A vibration switch stops our hammer mill when the rotor loses its balance. It has to feel the tail bearing directly, so it will sit on the two ribs that carry that bearing. Please design the plate between ribs and switch.

The ribs are upright plates 20 mm thick with 110 mm of clear space between them. Their outer edges are flush and run from 254 to 747 mm above the base's underside. The switch's middle lies midway between the ribs at a height of 600 mm.

The switch weighs 2 kg. Its foot is 118 mm wide, 138 mm high and 12 mm thick, with four M8 screws on a pattern of 90 mm across and 110 mm up. It must come off from outside.

The rotor turns at 1,785 rpm, or 29.75 Hz, and the plate must not add a resonance near that. Yearly need: 20.

What the switch feels should be the bearing and not its own bracket, so the plate has to be short and stiff. It lies across the ribs' edges and is welded there, which leaves a free span of only 110 mm.

It is laser-cut from 12 mm S235 and measures 150 x 170 mm. The width ends flush with the ribs' outer faces, and the height leaves 16 mm above and below the switch's foot.

As a simple beam the plate has a stiffness of 48 x 210,000 x 24,480 / 110³ = 185,000 N/mm. With 2 kg in the middle that puts its resonance near 1,500 Hz, far above the rotor's 29.75 Hz.

The four holes are tapped M8, and 12 mm gives 1.5 diameters of thread, so no nuts have to be held behind the plate. The screws come out between the ribs, with 6 mm to spare on each side.

The part in FreeCAD (millimetres):

```python
"""Switch plate, drawn flat: x runs across the ribs, y up them and z out toward the switch.

The origin is the middle of the face that lies on the ribs, 600 mm above the base's underside.
"""

import FreeCAD as App
import Part
from FreeCAD import Vector

RIB_Y = 65
RIB_T = 20
SWITCH_PLATE = (2 * RIB_Y + RIB_T, 170, 12)  # across the tail's ribs
VIBRATION_SCREWS = (90, 110)


def grid(us, vs):
    return [(u, v) for u in us for v in vs]


def either(size):
    return -size, size


def corners_of(size):
    return grid(either(size[0] / 2), either(size[1] / 2))


def holes(points, d, depth):
    """Round holes up from z = 0."""
    return [Part.makeCylinder(d / 2, depth, Vector(x, y, 0)) for x, y in points]


length, width, thickness = SWITCH_PLATE
plate = Part.makeBox(length, width, thickness, Vector(-length / 2, -width / 2, 0))
plate = plate.cut(holes(corners_of(VIBRATION_SCREWS), 8, thickness))  # M8

result = plate
Part.show(result)
```
